Design the block that a jack screw pushes to tension the track of an underwater crawler. The front idler's axle sits on the outside of a 12 mm side frame and is held by an M12 screw through a horizontal slot, 13.5 mm high, that lets it travel 30 mm. The block lies on the frame's inner face under that screw's head. Measured from the axle's line, the M8 jack screw comes from behind at the same height, 11 mm from the frame's face, and its flat tip is 6.8 mm across. It pushes with up to 5.5 kN when the robot reverses at peak torque. At the ends of travel the frame's nose is 26.5 mm ahead of the axle and the jack's lug 37.5 mm behind. It works in silty fresh water; 20 a year.

The block has to spread the M12 screw's clamping over the slot and give the jack something square to push on. A piece sawn from 304 flat bar with one drilled hole does both.

Thickness follows from the jack. Its tip reaches 11 + 3.4 = 14.4 mm from the frame, so 15 mm bar takes all of it. The pressure there is 5500 N over 36 mm², about 151 MPa, which annealed 304 bears without yielding.

The height of 40 mm leaves 13 mm of bearing above and below the slot. The length of 44 mm puts the ends 22 mm from the axle, inside the 26.5 mm at the nose and the 37.5 mm at the lug. The 13.5 mm hole is a normal clearance for M12. Nothing on the block is handed, so it fits either side.

The model, in FreeCAD:

```python
"""Tension slide."""

import FreeCAD as App
import Part
from FreeCAD import Vector

SLIDE_L = 44
SLIDE_T = 15
THREAD = {3: (0.5, 3.4, 5.5, 2.5), 4: (0.7, 4.5, 7, 3), 5: (0.8, 5.5, 8, 4), 6: (1, 6.6, 10, 5), 8: (1.25, 9, 13, 6), 10: (1.5, 11, 16, 8), 12: (1.75, 13.5, 18, 10)}


def make_tension_slide():
    slide = Part.makeBox(SLIDE_L, 40, SLIDE_T, Vector(-SLIDE_L / 2, -20, 0))
    hole = Part.makeCylinder(THREAD[12][1] / 2, SLIDE_T + 2, Vector(0, 0, -1))
    return slide.cut(hole)


result = make_tension_slide()
Part.show(result)
```
